A hinged Wi-Fi antenna at the rear of a small indoor robot needs a bracket that holds its coaxial socket level, 1,000 a year. Take as datum the deck point straight below the socket's axis, in the plane where its nut seats (x towards the antenna, y rearward, in mm): the axis runs along x at z 15.2, the socket's thread is 6.35 across and 5.9 over a flat that faces up, its flange and nut are 8 hexagons, and the deck offers an M2 screw at (−6.7, −1.5) and a 2.05 hole for a 2 mm pin at (−5.6, 2.5). A circuit board's edge lies at y −5.7, the 5 mm head of another deck screw at (−10.7, 4.3), and a hand may press down with 2 N on the tip of the folded antenna, at x 102.

An angle of 2 mm 5052-H32 sheet does this job: it bends without cracking, and laser cutting needs no tool. It is painted after tumbling.

The upright is 10.4 mm wide, which leaves 0.5 mm to the board's edge, and ends in a round head about the socket. The D-shaped hole, with 0.25 mm of play, stops the socket from turning when the antenna is screwed on. Its section is the weakest: 2 N × 102 mm over the 3.8 × 2 mm left beside the hole gives 80 MPa, well below yield, without counting the nut's support.

The toe is 9.7 mm long, with one corner cut off, which leaves 0.4 mm to the head of the other deck screw. One screw alone would let the bracket swivel, so a pin pressed into a 1.98 mm hole locates it as well. Both holes lie within 2 mm of the bend and would distort, so they are drilled after bending. The pin's hole is drilled undersize and reamed to 1.98 mm after painting, as a drill alone may cut too wide to grip the pin.

CAD program (FreeCAD, mm):

```python
"""Antenna bracket. Bent angle; the origin is the middle of its heel."""

import math

import FreeCAD as App
import Part
from FreeCAD import Vector

CHASSIS_H = 15
CHASSIS_Z = 5.4
M2_CLEAR = 2.2
DECK_T = 2
DECK_Z = CHASSIS_Z + CHASSIS_H
DECK_TOP = DECK_Z + DECK_T
ANTENNA_Y = 32
ANTENNA_Z = 37.6
SMA_D = 6.35
SMA_FLAT = 5.9
SMA_PLAY = 0.25
BRACKET_X, BRACKET_T, BRACKET_W, BRACKET_BEND = -17.3, 2, 10.4, 2
BRACKET_TOE, BRACKET_SCREW, BRACKET_CHAMFER = -25, (-22, 30.5), 4
BRACKET_PIN = (-20.9, 34.5)
PIN_PRESS = 1.98
BRACKET_REACH = BRACKET_X + BRACKET_T - BRACKET_TOE
BRACKET_RISE = ANTENNA_Z - DECK_TOP
BRACKET_HOLE, BRACKET_PIN_HOLE = [(x - BRACKET_X - BRACKET_T, y - ANTENNA_Y) for x, y in (BRACKET_SCREW, BRACKET_PIN)]


def socket_hole():
    """D-hole for the bulkhead socket, its flat toward +x."""
    r = (SMA_D + SMA_PLAY) / 2
    flat = SMA_FLAT - SMA_D / 2 + SMA_PLAY / 2
    half = math.sqrt(r**2 - flat**2)
    start, end = Vector(flat, half, 0), Vector(flat, -half, 0)
    arc = Part.Arc(start, Vector(-r, 0, 0), end)
    return Part.Face(Part.Wire([arc.toShape(), Part.makeLine(end, start)]))


def section():
    """Bent profile, on the -y side of the bracket."""
    y = -BRACKET_W / 2
    outer = BRACKET_BEND + BRACKET_T
    k = math.sqrt(0.5)

    def point(x, z):
        return Vector(x, y, z)

    heel = [point(-outer, 0), point(outer * (k - 1), outer * (1 - k)), point(0, outer)]
    inside = [point(-BRACKET_T, outer), point(-outer + BRACKET_BEND * k, outer - BRACKET_BEND * k),
              point(-outer, BRACKET_T)]
    top = Part.makePolygon([heel[2], point(0, BRACKET_RISE), point(-BRACKET_T, BRACKET_RISE), inside[0]])
    toe = Part.makePolygon([inside[2], point(-BRACKET_REACH, BRACKET_T), point(-BRACKET_REACH, 0), heel[0]])
    return Part.Face(Part.Wire([Part.Arc(*heel).toShape()] + top.Edges + [Part.Arc(*inside).toShape()] + toe.Edges))


bracket = section().extrude(Vector(0, BRACKET_W, 0))
corner = Vector(-BRACKET_REACH, BRACKET_W / 2, BRACKET_T / 2)
bracket = bracket.makeChamfer(BRACKET_CHAMFER, [e for e in bracket.Edges if e.CenterOfMass.distanceToPoint(corner) < 0.001])

# round top
left, right = Vector(0, -BRACKET_W / 2, BRACKET_RISE), Vector(0, BRACKET_W / 2, BRACKET_RISE)
arc = Part.Arc(left, Vector(0, 0, BRACKET_RISE + BRACKET_W / 2), right)
head = Part.Face(Part.Wire([arc.toShape(), Part.makeLine(right, left)])).extrude(Vector(-BRACKET_T, 0, 0))
bracket = bracket.fuse(head).removeSplitter()

socket = socket_hole().extrude(Vector(0, 0, BRACKET_T))
socket.Placement = App.Placement(Vector(0, 0, BRACKET_RISE), App.Rotation(Vector(0, 1, 0), -90))
bracket = bracket.cut(socket)
for (x, y), d in ((BRACKET_HOLE, M2_CLEAR), (BRACKET_PIN_HOLE, PIN_PRESS)):
    bracket = bracket.cut(Part.makeCylinder(d / 2, BRACKET_T + 2, Vector(x, y, -1)))

result = bracket
Part.show(result)
```
